This is the front half of a combat robot's lifting lance: the piece that slides under an opponent. It hinges on a fixed 4.45 mm sleeve, in a gap 3.3 mm wide. Take the hinge axis as datum, with the blade's length running forward.

The tip must reach 142 mm ahead and enter gaps of about 3 mm. Behind the hinge, a flat stop lies parallel to the blade, 4.25 mm above the axis, from 3 to 19 mm back. It takes the lifting load. Five turns of 2.5 mm elastic cord pass under the tail, between 9 and 22 mm back, and pull it up against that stop; they must not wander. Near the tip, an M3 screw with a nut goes through the blade, level with the hinge axis and 120.2 mm ahead of it.

A slipping clutch limits the downward load at the tip to 32 N. Mass this far forward tips the robot, so keep it low. One a year.

The load bends the blade in its own plane, so a flat bar on edge suits it. I laser-cut it from 3 mm 7075 aluminium, which leaves 0.3 mm of play in the gap, and ream the hinge to 4.5 mm.

The bar is 8.5 mm deep, so its upper edge meets the stop. The weakest section is at the hinge hole: 32 x 142 = 4,540 N mm on a section modulus of 30.8 mm3 gives about 150 MPa, well below the alloy's yield of about 500.

The tail runs 25 mm back, past the stop's end. A seat 14 mm long and 2 mm deep in its lower edge holds the five turns of cord. The last 25 mm at the front taper to a nose 2.4 mm deep with rounded corners.

Fourteen 3.2 mm holes along the middle, where bending stress is least, save about 1 g. The thirteenth from the hinge also takes the M3 screw. The one in the point sits 0.8 mm lower, to stay central in the taper, and is drilled.

The part in FreeCAD (millimetres):

```python
"""Blade."""

import FreeCAD as App
import Part
from FreeCAD import Vector

M3_CLEAR = 3.2
FLAT_BAR = 3
BLADE_L = 142
BLADE_W = 8.5
BLADE_TAIL = 25
BLADE_POINT = 25
CORD_SEAT, CORD_SEAT_DEPTH = (8.5, 22.5), 2  # keeps the cord on the tail
BLADE_HOLES, BLADE_FIRST_HOLE, BLADE_PITCH = 14, 11, 9.1
HINGE_D = 4.5


def holes(d, *places):
    return [Part.makeCylinder(d / 2, FLAT_BAR + 2, Vector(x, y, -1)) for x, y in places]


BLADE_HOLE_X = [-BLADE_FIRST_HOLE - k * BLADE_PITCH for k in range(BLADE_HOLES)]
POINT_HOLE = (BLADE_HOLE_X[-1], -0.8)

half = BLADE_W / 2
outline = [
    (BLADE_TAIL, -half),
    (BLADE_TAIL, half),
    (BLADE_POINT - BLADE_L, half),
    (-BLADE_L, -0.5),
    (-BLADE_L, -2.9),
    (BLADE_POINT - BLADE_L, -half),
    (CORD_SEAT[0], -half),
    (CORD_SEAT[0], -half + CORD_SEAT_DEPTH),
    (CORD_SEAT[1], -half + CORD_SEAT_DEPTH),
    (CORD_SEAT[1], -half),
]
points = [Vector(x, y, 0) for x, y in outline]
blade = Part.Face(Part.makePolygon(points + points[:1])).extrude(Vector(0, 0, FLAT_BAR))

upright = [e for e in blade.Edges if abs(e.Vertexes[0].Z - e.Vertexes[-1].Z) > FLAT_BAR / 2]
blade = blade.makeFillet(0.9, upright)

blade = blade.cut(holes(HINGE_D, (0, 0)) + holes(M3_CLEAR, *((x, 0) for x in BLADE_HOLE_X[:-1]), POINT_HOLE))

result = blade
Part.show(result)
```
